We need the compound gear before the last one in a robot's body drive. It reduces 10 to 1 over its two meshes and turns on a fixed 3 mm steel pin between two posts. Levels are from the face of the left post; the right post is at 14.4 mm.

- Input: a 12-tooth pinion, module 0.8, 19.2 mm away, from -0.3 to 5.7 mm.
- Output: a 40-tooth gear, module 1, 26 mm away, from 6.9 to 13.9 mm. When its clutch slips, this gear slides 1.2 mm toward the left post and back while in mesh, and nothing may block it.

The output gear takes 0.55 N m in normal use, and 1.3 N m for moments while the clutch slips. Greased; one per robot, 50,000 a year.

The distances fix the teeth: 36 at module 0.8 for the input and 12 at module 1 for the output, so 3 × 3.33 = 10 to 1. One acetal moulding holds both.

The wheel is 5 mm wide and ends 0.5 mm short of where the sliding gear comes. The pinion runs on from it without a shoulder, so that gear can lift freely.

The pinion is the weak spot. At slip it carries 1.3 / 0.020 = 65 N, and one tooth alone would see 6 × 65 × 1.6 / (6.1 × 1.29²) = 61 MPa at its root. Normal work gives 26 MPa. The slip load is close to the material's limit, so it must be tested. Sharp roots would raise the stress far above these sums, so the pinion's have radii of 0.3 mm. These end 5 mm from the axis, just where the output gear's tips reach. Even so they raise the stress about 1.3 times at the surface, to 80 MPa at slip, where acetal yields; the test must cover that. The wheel's teeth carry only 65 × 6 / 14.4 = 27 N, on thicker roots, and stay plain.

Ring-shaped pockets, one from each side, keep rim, web and hub near 2 mm thick, so the teeth stay round as the moulding cools. The bore is parallel, 3.1 mm throughout, on a polished core pin with a sleeve ejector. With draft after its first 2.5 mm it would open to 3.1 + 2 × 11.5 × tan 0.7° = 3.38 mm at the pinion's end. That is too loose: under load the gear would lean 0.7° on its pin, which is 0.07 mm over the pinion's 6.1 mm of mesh, so one end of the teeth would carry more than the sums above allow. The parallel bore's play of 0.1 mm still allows a lean of up to 0.1 / 14, or 0.4°, which is 0.04 mm over the mesh; the slip test must cover this too. Overall length is 14 mm, which leaves 0.4 mm of end play.

The part in build123d (millimetres):

```python
"""Third gear. z = 0 is the wheel's outer face, 0.2 mm from the left post when the end play is shared; z rises toward the right post."""

import math
from functools import cache
from build123d import *

WALL = 1.8
DRAFT = 1.5
CORNER = WALL / 2
TOOTH_ROOT = 0.3  # radius at the roots of the pinion's teeth
MODULE = 0.5
BACKLASH = 0.06
HIP_GEAR, THIRD_GEAR = (1, 12, 40), (0.8, 12, 36)  # module, pinion, wheel


def polar(centre, radius, angle):
    return centre[0] + radius * math.cos(math.radians(angle)), centre[1] + radius * math.sin(math.radians(angle))


def flank(height, inside, bevel, base, draft):
    """(inset, height) up a drafted wall with its bevel (rise, run), for the surface that lies so far inside."""
    lines = [(-base * math.tan(math.radians(draft)), math.tan(math.radians(draft)))]
    if bevel:
        knee, lean = height - bevel[0], bevel[1] / bevel[0]
        lines.append((lines[0][0] + (lines[0][1] - lean) * knee, lean))
    lines = [(start + inside * math.hypot(1, lean), lean) for start, lean in lines]
    knees = [(a[0] - b[0]) / (b[1] - a[1]) for a, b in zip(lines, lines[1:])]
    levels = [base, *(w for w in knees if base + 0.1 < w < height - inside - 0.1), height - inside]
    return [(max(start + lean * w for start, lean in lines), w) for w in levels]


def turned(centre, profile):
    """A solid of revolution from (radius, height) points."""
    return Solid.revolve(Face(Wire.make_polygon([(r, 0, w) for r, w in profile])), 360, Axis.Z).moved(Pos(*centre))


def disc(centre, radius, height, inside=0, bevel=None, base=0, draft=DRAFT):
    side = [(radius - inset, w) for inset, w in flank(height, inside, bevel, base, draft)]
    return turned(centre, [(0, base), *side, (0, side[-1][1])])


def flipped(solid, level=0):
    return solid.mirror(Plane.XY.offset(level))


def teeth(module, count, base, top):
    """Involute teeth of 20 degrees, with one on the x axis."""
    pitch, pressure = module * count / 2, math.radians(20)
    ground, root, tip = pitch * math.cos(pressure), pitch - 1.25 * module, pitch + module

    def spot(radius, tooth, flank_side):
        roll = math.acos(min(ground / radius, 1))
        half = (math.pi / 2 - BACKLASH / MODULE) / count + math.tan(pressure) - pressure - math.tan(roll) + roll
        return Vector(*polar((0, 0), radius, 360 * tooth / count + flank_side * math.degrees(half)), base)

    start, edges = max(ground, root), []
    for k in range(count):
        up, down = ([spot(r, k, s) for r in (start, (start + tip) / 2, tip)] for s in (-1, 1))
        edges += [Edge.make_three_point_arc(*up), Edge.make_line(up[2], down[2]), Edge.make_three_point_arc(*down[::-1]), Edge.make_line(spot(root, k, 1), spot(root, k + 1, -1))]
        if start > root:
            edges += [Edge.make_line(spot(root, k, -1), up[0]), Edge.make_line(down[0], spot(root, k, 1))]
    return Solid.extrude(Face(Wire(edges)), (0, 0, top - base))


def web_pocket(inner, outer, floor, top, radius=CORNER):
    lean = (top - floor) * math.tan(math.radians(1))
    pocket = turned((0, 0), [(inner + lean, floor), (outer - lean, floor), (outer, top), (inner, top)])
    return pocket.fillet(radius, pocket.edges().group_by(Axis.Z)[0].filter_by(GeomType.CIRCLE))


@cache
def make_third_gear():
    pinion = teeth(*HIP_GEAR[:2], 5, 12.8)
    roots = [edge for edge in pinion.edges().filter_by(Axis.Z) if math.hypot((edge @ 0.5).X, (edge @ 0.5).Y) < HIP_GEAR[0] * (HIP_GEAR[1] / 2 - 1)]
    with BuildPart() as p:
        add([teeth(THIRD_GEAR[0], THIRD_GEAR[2], 0, 5)])
        add(web_pocket(7.6, 11.4, 2.2, 5), mode=Mode.SUBTRACT)
        add([pinion.fillet(TOOTH_ROOT, roots), disc((0, 0), 3.5, 14, base=12.8)])  # no shoulder: the output gear must slide toward the wheel when its clutch slips
        add(flipped(web_pocket(3.2, 5.6, -3.2, 0)), mode=Mode.SUBTRACT)
        Hole(3.1 / 2)  # without draft, so that the gear stays upright on its pin
    return p.part


result = make_third_gear()
```
